- Closes the underside of a small outdoor servo and holds its circuit board.
- Datum: centre of the base, z up. The metal case above is 36 x 15 mm and its face lies at z = 3.6.
- That case has a 7 mm wide opening ending at x = 16.8, and inner side walls at y = ±6.3; use these to locate.
- Four 1.6 mm screws at (±16.1, ±5.6) clamp the case. Their heads, 3 mm wide and 1.33 high, may not stand below the base.
- A motor of 12 mm diameter at x = 8.7 reaches down to z = 1.8, its tags to 1.5.
- The board is 0.8 mm thick and 11.5 wide, from x = -15.3 to 2.2, with its top at z = 3.6. Two of its corners are cut away to 2.65 mm from the screws' axes, and each long side has a notch 3 mm long, centred on x = -6.5, that reaches in to y = ±5.2.
- A soft seal, 0.5 wide and 0.85 high, runs round the joint inside the screws.
- At x = -18 a rubber lead grommet needs an opening 4.6 x 2.7 mm. Its neck is stepped like the cover's rim and carries the seal across the opening.
- 20,000 a year.

Everything inside can be reached from the rim, so this is a simple two-part moulding in PA6-GF30. The grommet's notch is open at the top and needs no slide. The outside drafts 0.6° towards the base.

The floor is 0.9 mm, which leaves 0.6 mm under the motor's tags. The screw heads bear at z = 1.4 in corner notches, so they end just inside the base. The corners are solid from there to the metal case, so tightening doesn't bend a wall.

The groove is 0.7 mm wide and 0.65 deep. It squeezes the seal by 0.2 mm, nearly a quarter, and leaves room for it to spread. Beside the motor the inner lip is broken, because the can's clearance would leave only 0.2 mm of it.

One end tab and two side tabs rise 1.2 mm into the case with 0.1 mm of play. Four rests hold the board at z = 2.8, against the case above.

CAD program (FreeCAD, mm):

```python
"""Bottom cover."""

import math

import FreeCAD as App
import Part
from FreeCAD import Vector

LENGTH, WIDTH, CORNER_R = 36, 15, 0.6
WALL = 1
DRAFT = 0.6
COVER_TOP = 3.6
TAB_PLAY, TAB_T, TAB_H, TAB_REACH, TAB_LEAD_IN = 0.1, 0.85, 1.2, 2.5, 0.2  # locating tabs
SCREW_INSET = 1.9
SCREW_X, SCREW_Y = LENGTH / 2 - SCREW_INSET, WIDTH / 2 - SCREW_INSET
SCREW_HOLE_D = 1.8
NOTCH_R, NOTCH_OFFSET, NOTCH_H = 2.3, 0.5, 1.4
SEAL_LAND = 0.45
GROOVE_W = 0.7
GROOVE_DEPTH = 0.65
GROOVE_INSET = SEAL_LAND + GROOVE_W
MOTOR_PINION, WHEEL_A = (0.3, 7), (0.3, 37)  # module, teeth
PINION_C, OUTPUT_WHEEL = (0.4, 13), (0.4, 30)
OUTPUT_X = -6.5
CENTRE_X = OUTPUT_X + PINION_C[0] * (PINION_C[1] + OUTPUT_WHEEL[1]) / 2
MOTOR_X = CENTRE_X + WHEEL_A[0] * (WHEEL_A[1] + MOTOR_PINION[1]) / 2
MIDDLE_WALL = 1.2
POCKET_R = 2.2
END_SLOT_W = 7
MOTOR_PLAY = 0.15
MOTOR_D = 12
FLOOR_T, COVER_WALL, BASE_R, LIP_GAP = 0.9, 1.6, 0.4, 3.6  # the groove's lip is broken beside the motor
BOARD_T = 0.8
BOARD_Z = COVER_TOP - BOARD_T
SIDE_TAB_X, SIDE_TAB_L = -6.5, 2.4
BOARD_REST_X, BOARD_REST_L, BOARD_REST_Y = (-11.5, 0), 1.6, 5.1
GROMMET_NOTCH_W = 4.6
GROMMET_R = 0.6
UP = Vector(0, 0, 1)
SCREW_SPOTS = [(i * SCREW_X, j * SCREW_Y) for i in (-1, 1) for j in (-1, 1)]
NOTCH_SPOTS = [(i * (SCREW_X + NOTCH_OFFSET), j * (SCREW_Y + NOTCH_OFFSET)) for i in (-1, 1) for j in (-1, 1)]


def prism(wire, height):
    return Part.Face(wire).extrude(UP * height)


def centred_box(length, width, height, x, y, z):
    """A box centred on x and y that stands on z."""
    return Part.makeBox(length, width, height, Vector(x - length / 2, y - width / 2, z))


def rounded_rectangle(length, width, radius, x, z):
    a, b = length / 2 - radius, width / 2 - radius
    corners = [(a, b, 0), (-a, b, 90), (-a, -b, 180), (a, -b, 270)]
    arcs = [Part.makeCircle(radius, Vector(x + i, j, z), UP, start, start + 90) for i, j, start in corners]
    edges = []
    for arc, following in zip(arcs, arcs[1:] + arcs[:1]):
        start, end = arc.valueAt(arc.LastParameter), following.valueAt(following.FirstParameter)
        edges += [arc, Part.makeLine(start, end)]
    return Part.Wire(edges)


def joint_outline(z, inset):
    """A line so far inside the rim of the case, which passes as far inside the four screw holes."""
    notch, turn = SCREW_HOLE_D / 2 + inset, SCREW_INSET - inset
    side_end, end_top = SCREW_X - notch - turn, SCREW_Y - notch - turn
    edges = [
        Part.makeLine(Vector(SCREW_X + turn, 0, z), Vector(SCREW_X + turn, end_top, z)),
        Part.makeCircle(turn, Vector(SCREW_X, end_top, z), UP, 0, 90),
        Part.makeCircle(notch, Vector(SCREW_X, SCREW_Y, z), UP, 180, 270),
        Part.makeCircle(turn, Vector(side_end, SCREW_Y, z), UP, 0, 90),
        Part.makeLine(Vector(side_end, SCREW_Y + turn, z), Vector(0, SCREW_Y + turn, z)),
    ]
    edges += [e.mirror(Vector(0, 0, 0), Vector(0, 1, 0)) for e in edges]
    edges += [e.mirror(Vector(0, 0, 0), Vector(1, 0, 0)) for e in edges]
    return Part.Wire(Part.sortEdges(edges)[0])


def end_slot(z, inset=0):
    """The opening of the middle case beyond the motor."""
    return rounded_rectangle(
        LENGTH / 2 - MIDDLE_WALL - MOTOR_X - 2 * inset,
        END_SLOT_W - 2 * inset,
        POCKET_R - inset,
        (MOTOR_X + LENGTH / 2 - MIDDLE_WALL) / 2,
        z,
    )


def end_tab(z, height):
    """A curved tab that locates in an end of the middle case."""
    tab = prism(end_slot(z, TAB_PLAY), height)
    tab = tab.cut(prism(end_slot(z, TAB_PLAY + TAB_T), height))
    return tab.cut(centred_box(LENGTH - 2 * (MIDDLE_WALL + TAB_REACH), WIDTH, height, 0, 0, z))


def lead_in(tab):
    """Chamfer the top of a tab."""
    top = tab.BoundBox.ZMax
    return tab.makeChamfer(TAB_LEAD_IN, [e for e in tab.Edges if abs(e.CenterOfMass.z - top) < 0.01])


def cover_skin():
    """The bottom cover before it is hollowed."""
    inset = COVER_TOP * math.tan(math.radians(DRAFT))
    base = rounded_rectangle(LENGTH - 2 * inset, WIDTH - 2 * inset, CORNER_R - inset, 0, 0)
    rim = rounded_rectangle(LENGTH, WIDTH, CORNER_R, 0, COVER_TOP)
    skin = Part.makeLoft([base, rim], True, True)
    skin = skin.makeFillet(BASE_R, [e for e in skin.Edges if abs(e.CenterOfMass.z) < 0.01])
    return skin.cut([Part.makeCone(NOTCH_R + 0.05, NOTCH_R, NOTCH_H, Vector(x, y, 0)) for x, y in NOTCH_SPOTS])


def grommet_notch(x, z, height):
    """The grommet's notch, from its floor up; the round corners lead the grommet in."""
    notch = Part.makeBox(COVER_WALL, GROMMET_NOTCH_W, height, Vector(x, -GROMMET_NOTCH_W / 2, z))
    corners = [e for e in notch.Edges if abs(e.CenterOfMass.z - z) < 0.01 and abs(e.CenterOfMass.y) > 1]
    return notch.makeFillet(GROMMET_R, corners)


ledge, tab_h = COVER_TOP - GROOVE_DEPTH, COVER_TOP + TAB_H - FLOOR_T
cover = cover_skin()

# The room, and the groove that holds the lower seal; the corners are solid from the screw heads to the middle case
room_h = COVER_TOP - FLOOR_T
room = prism(joint_outline(FLOOR_T, COVER_WALL), room_h)
room = room.cut(centred_box(2 * (MIDDLE_WALL + TAB_REACH), WIDTH, room_h, LENGTH / 2, 0, FLOOR_T))
cover = cover.cut(room)
cover = cover.cut(prism(end_slot(FLOOR_T, TAB_PLAY + TAB_T), room_h))
cover = cover.cut(Part.makeCylinder(MOTOR_D / 2 + MOTOR_PLAY, room_h, Vector(MOTOR_X, 0, FLOOR_T)))
groove = prism(joint_outline(ledge, SEAL_LAND), GROOVE_DEPTH)
groove = groove.cut(prism(joint_outline(ledge, GROOVE_INSET), GROOVE_DEPTH))
cover = cover.cut(groove)
cover = cover.cut(centred_box(LIP_GAP, WIDTH - 2 * SEAL_LAND, GROOVE_DEPTH, MOTOR_X, 0, ledge))
cover = cover.removeSplitter()

# Notch for the grommet, tabs that enter the middle case, and rests for the board
cover = cover.cut(grommet_notch(-LENGTH / 2, FLOOR_T, COVER_TOP))
tabs = [end_tab(FLOOR_T, tab_h)]
for side in (-1, 1):
    y = side * (WIDTH / 2 - MIDDLE_WALL - TAB_PLAY - TAB_T / 2)
    tabs.append(centred_box(SIDE_TAB_L, TAB_T, tab_h, SIDE_TAB_X, y, FLOOR_T))
rests = [
    centred_box(BOARD_REST_L, WALL, BOARD_Z - FLOOR_T, x, side * (BOARD_REST_Y + WALL / 2), FLOOR_T)
    for x in BOARD_REST_X
    for side in (-1, 1)
]
cover = cover.fuse([lead_in(tab) for tab in tabs] + rests).removeSplitter()
cover = cover.cut([Part.makeCylinder(SCREW_HOLE_D / 2, COVER_TOP, Vector(x, y, NOTCH_H)) for x, y in SCREW_SPOTS])

result = cover.removeSplitter()
Part.show(result)
```
